The adapter joins a robot's forearm to its rolling wrist and houses the wrist's spur gears in grease. Distances run back from its front face, positions from the roll axis, y up. In front it carries a 146 mm bearing ring with eight M4 screws, the first at 22.5°, and two 4 mm dowels, at 0° and 180°, on a 136 mm circle. The forearm ends at 10 mm; its 152 mm bore is centred at (0, −7), with radial M8 screws at 20°, 160° and 270°, 28 mm back; their holes also take the grease gun. Inside turn a 121 mm flange, over the first 8 mm, and wheels up to 97.5 mm. Three 28.5 mm pinions run at (0, −48) and (±36, −48); the outer two need 12 × 16 × 10 mm needle bearings at 10 to 20 mm. A carrier closes the rear at 88 mm, with four M5 screws at (±63, −27) and (±17, −70) and two 5 mm dowels at (±66, −16). Pins at 43 and 68 mm are driven in from both sides. A drilled mark on top, 5 mm back, shows the roll's zero. Expect 90 Nm of roll torque and about 70 Nm of tilt; 200 a year.

Most of this part is round, so I turn the outside from 6061 and mill the rest. The outside follows the forearm's bore, 7 mm below the roll axis, while the 124 mm main bore follows the roll axis itself.

That offset makes room for the pinions. Their 32 mm clearance bores reach 76 mm from the roll axis, more than the 74 mm radius of the rear body. With the body shifted down, 3.4 mm of wall remains outside the outer two, and 5 mm at the top.

A 166 mm rim, 10 mm thick, stops against the forearm and takes the bearing ring's screws. For 16 mm screws, the tap drill would go 11.7 mm deep, and the upper two holes would break 0.2 mm out of the pilot behind the rim. So all eight screws are M4 × 14, in holes drilled 9 mm deep and threaded to 6.9 mm. They reach 6.5 mm, or 1.6 diameters, and 0.7 mm of metal stays between the drill's cone and the pilot's corner. Longer screws must not be used here, for they would jam before they clamp the ring. Behind the rim, a 151.85 mm pilot centres the adapter. Two lugs stand into the bore for the needle bearings, with 2.5 mm of metal round each cup. Two 16 mm cross holes let the pins be driven home and are plugged afterwards.

The model, in build123d:

```python
"""Wrist adapter. The roll axis is z, pointing forward, with y up. The front face lies at z = -76, and distances back from it run toward -z."""

from math import cos, hypot, radians, sin
from typing import NamedTuple
from build123d import *

class Bolts(NamedTuple):
    """A screwed joint. Its face lies on the tapped piece, with z toward the heads."""
    face: Location
    spots: list
    size: int
    length: int
    grip: float  # from the face to the seat of the head
    sunk: float = 0  # counterbore above that seat
    kind: str = "ISO4762"
    dowels: tuple = ()  # the last only keeps the piece from turning about the first, or about a pilot
    dowel: int = 0
    grade: str = ""  # where 8.8 is not enough


def polar(radius, angle, centre=(0, 0)):
    return centre[0] + radius * cos(radians(angle)), centre[1] + radius * sin(radians(angle))


def circle_of(radius, count, first=0.0):
    return [polar(radius, first + k * 360 / count) for k in range(count)]


def up(z):
    return Pos(0, 0, z)


def facing(origin, z_dir, x_dir):
    return Location(Plane(origin, x_dir, z_dir))


def radial(angle, radius, z, centre=(0, 0)):
    """On a round face, with z pointing outward."""
    return Pos(*centre, z) * Rot(0, 0, angle) * facing((radius, 0, 0), (1, 0, 0), (0, 1, 0))


HERE, FLIP, MIDDLE = Location(), Rot(180, 0, 0), [(0, 0)]
RIGHT, LEFT = 1, -1
SIDE = {s: facing((0, 0, 0), (s, 0, 0), (0, s, 0)) for s in (RIGHT, LEFT)}
LEAD = 0.5  # lead-in chamfer
SNUG = 0.02  # comes off the seats of the needle bearings' drawn cups: R7, which they want in light metal
PITCH = {3: 0.5, 4: 0.7, 5: 0.8, 6: 1, 8: 1.25, 10: 1.5, 12: 1.75, 16: 2, 20: 2.5, 25: 1.5, 32: 1.5}
SHOULDER_AHEAD, SHOULDER_HEIGHT = 300, 560
WRIST_RISE = 48  # of the roll axis above the pinions
TO_SHOULDER = Pos(0, -SHOULDER_AHEAD, SHOULDER_HEIGHT)
NEEDLES = (12, 16, 10)
TURRET_HALF = 200
CRANK_RADIUS = 98
SHAFT_PITCH = 36
SHAFTS = {4: (-SHAFT_PITCH, LEFT), 5: (SHAFT_PITCH, RIGHT), 6: (0, RIGHT)}  # each pinion's place aside; the second value plays no part here
ADAPTER_DROP, ADAPTER_RIM, ADAPTER_PILOT, ADAPTER_BORE = 7, 166, 152, 124
ADAPTER_LEVELS = (-164, -120, -86, -76)
ADAPTER_CENTRE = (0, -ADAPTER_DROP)
TIP_BOLTS = [Bolts(radial(a, ADAPTER_PILOT / 2, -104, ADAPTER_CENTRE), MIDDLE, 8, 16, 6, 4, "ISO7380") for a in (20, 160, 270)]
CROSS_PINS = {5: (-119, 87), 6: (-144, 63)}
PINION_RELIEF = (32, -96)
LONG_PINIONS, PINION_LUG = (4, 5), 21  # their tips run in two lugs of the adapter
ACCESS_PLUG = (16, 8)  # across, long
CARRIER_SCREWS = Bolts(up(ADAPTER_LEVELS[0]) * FLIP, [(s * x, y) for s in SIDE for x, y in ((63, 27), (17, 70))], 5, 45, 35, 7, dowels=[(-66, 16), (66, 16)], dowel=5)  # on the rear face, where y points down
WRIST_RADIUS = 80
NOSE_RADIUS = 54
SEAM_LEVELS = (-5, 3, 8, 20)  # only the last is used here, and it cancels out between the next lines
OUTER_RING_SPOTS = circle_of(68, 8, 22.5)
ROLL_SEAT = up(ADAPTER_LEVELS[3] + SEAM_LEVELS[3]) * FLIP  # brings the face of the ring's screws, below, onto the front face
OUTER_RING_BOLTS = Bolts(up(SEAM_LEVELS[3]) * FLIP, OUTER_RING_SPOTS, 4, 16, 7.5, 4.5)
ROLL_RING_BOLTS = OUTER_RING_BOLTS._replace(length=14, dowels=circle_of(68, 2), dowel=4)
ROLL_RING_THREAD = 6.9  # deep; the tap drill stops at 9, for deeper the upper two holes would break out of the pilot behind the rim
MARK = (3, 2.5)  # across, deep
MARKS = {"Foot": [radial(180, 237, 160)],
         "Turret": [radial(180, TURRET_HALF, 240)] + [TO_SHOULDER * SIDE[side] * radial(angle, 122, 130) * Rot(20, 0, 0) for side, angle in ((LEFT, 42), (RIGHT, 120))],
         "Crank": [SIDE[RIGHT] * radial(120, CRANK_RADIUS - 1, 107)],
         "Wrist adapter": [radial(90, ADAPTER_RIM / 2, -81, ADAPTER_CENTRE)], "Inner housing": [radial(90, WRIST_RADIUS, -66)],
         "Inner seam ring": [radial(0, WRIST_RADIUS, -1)], "Middle housing": [radial(0, WRIST_RADIUS - 1, 12)], "Nose ring": [radial(270, NOSE_RADIUS, 68)]}
CUT = Mode.SUBTRACT


def disc(across, start, end, at=HERE, mode=Mode.ADD):
    """A cylinder along the z of one place, or of each in a list."""
    with Locations(*[place * up((start + end) / 2) for place in (at if isinstance(at, list) else [at])]):
        Cylinder(across / 2, abs(end - start), mode=mode)


def bore(across, start, end, at=HERE):
    disc(across, start, end, at, CUT)


def outline(corners):
    """A polygon of (x, y) or (x, y, radius)."""
    if sum(a[0] * b[1] - a[1] * b[0] for a, b in zip(corners, corners[1:] + corners[:1])) < 0:
        corners = corners[::-1]
    with BuildSketch() as sketch:
        Polygon(*[c[:2] for c in corners], align=None)
        for x, y, radius in (c for c in corners if len(c) > 2):
            fillet(sketch.vertices().sort_by_distance((x, y, 0))[0], radius)
    return sketch.face()


def prism(face, start, end, at=HERE, mode=Mode.ADD, draft=0):
    """Extrudes a sketch along the z of a place; with draft it narrows toward its end."""
    with BuildPart(mode=Mode.PRIVATE) as solid:
        extrude(face, abs(end - start), dir=(0, 0, 1), taper=draft)
        if end < start:
            mirror(about=Plane.XY, mode=Mode.REPLACE)
    add(at * up(start) * solid.part, mode=mode)


def spun(profile, at=HERE, mode=Mode.ADD):
    """Revolves a profile of (radius, z) or (radius, z, fillet)."""
    with BuildPart(mode=Mode.PRIVATE) as solid:
        revolve(Plane.XZ * outline(profile), Axis.Z)
    add(at * solid.part, mode=mode)


def stepped(start, outside, inside=(), at=HERE, lead=LEAD):
    """A turned body from steps of (diameter, up to z), with its outer edges chamfered."""
    def walk(steps):
        levels = [start] + [z for _, z in steps]
        return [(d / 2, z) for (d, _), pair in zip(steps, zip(levels, levels[1:])) for z in pair]

    points = [Vector(*p) for p in walk(outside) + walk(inside or [(0, outside[-1][1])])[::-1]]
    profile = []
    for before, corner, after in zip(points[-1:] + points, points, points[1:] + points[:1]):
        a, b = before - corner, after - corner
        size = min(lead, 0.4 * a.length, 0.4 * b.length)
        profile += [corner + a.normalized() * size, corner + b.normalized() * size] if corner.X and b.cross(a).Z > 0 and size > 0.15 else [corner]
    spun([(p.X, p.Y) for p in profile], at)


def places(spots, at=HERE):
    return [at * Pos(*spot) for spot in spots]


def tap_drill(size):
    return round(size - PITCH[size] + 0.01, 1)


def tapped(size, depth, at, through=False):
    """Tapped holes below the given places; a blind one is drilled three pitches deeper."""
    bore(size, -depth, 0.5, at)
    if not through:
        bore(tap_drill(size), -depth - 3 * PITCH[size], -depth, at)


def thread_depth(bolts):
    return round(bolts.length - bolts.grip + 1.6 * PITCH[bolts.size], 1)


def tapped_for(bolts, at=HERE, through=0, depth=0):
    """The tapped side of a screwed joint, with tight holes for its dowels. A depth is given where the usual thread has no room."""
    tapped(bolts.size, through or depth or thread_depth(bolts), places(bolts.spots, at * bolts.face), bool(through))
    if bolts.dowel:
        seats = places(bolts.dowels, at * bolts.face)
        bore(bolts.dowel - 0.02, -(through or bolts.dowel + 0.5), 0.5, seats)
        if not through:
            bore(bolts.dowel - 0.2, -bolts.dowel - 2, 0, seats)


def zero_marks(name):
    bore(MARK[0], -MARK[1], 2, MARKS[name])


def pinion_spot(axis):
    return SHAFTS[axis][0], -WRIST_RISE


def lug_window():
    with BuildSketch() as sketch:
        Circle(ADAPTER_BORE / 2 - 1)
        with Locations(*map(pinion_spot, LONG_PINIONS)):
            Circle(PINION_LUG / 2, mode=CUT)
        fillet([v for v in sketch.vertices() if v.Y < -1 and abs(hypot(v.X, v.Y) - ADAPTER_BORE / 2 + 1) < 0.01], 6)
    return sketch.face()


rear, pilot, rim, face = ADAPTER_LEVELS
with BuildPart() as adapter:
    stepped(rear, [(ADAPTER_PILOT - 4, pilot), (ADAPTER_PILOT - 0.15, rim), (ADAPTER_RIM, face)], at=Pos(*ADAPTER_CENTRE), lead=1)
    lugs = PINION_RELIEF[1]
    bore(ADAPTER_BORE, rear, lugs)
    prism(lug_window(), lugs, lugs + NEEDLES[2], mode=CUT)
    bore(ADAPTER_BORE, lugs + NEEDLES[2], face)
    bore(PINION_RELIEF[0], rear, PINION_RELIEF[1], places(map(pinion_spot, SHAFTS)))
    bore(NEEDLES[1] - SNUG, lugs, lugs + NEEDLES[2] + 0.5, places(map(pinion_spot, LONG_PINIONS)))
    bore(NEEDLES[1] - 0.5, lugs, lugs + NEEDLES[2] + 1.5, places(map(pinion_spot, LONG_PINIONS)))
    for z, _ in CROSS_PINS.values():  # for driving the cross pins home
        bore(ACCESS_PLUG[0], -ADAPTER_RIM / 2, ADAPTER_RIM / 2, up(z) * SIDE[RIGHT])
    tapped_for(CARRIER_SCREWS)
    tapped_for(ROLL_RING_BOLTS, ROLL_SEAT, depth=ROLL_RING_THREAD)
    zero_marks("Wrist adapter")
    for bolts in TIP_BOLTS:
        tapped_for(bolts, through=23)

result = adapter.part
```
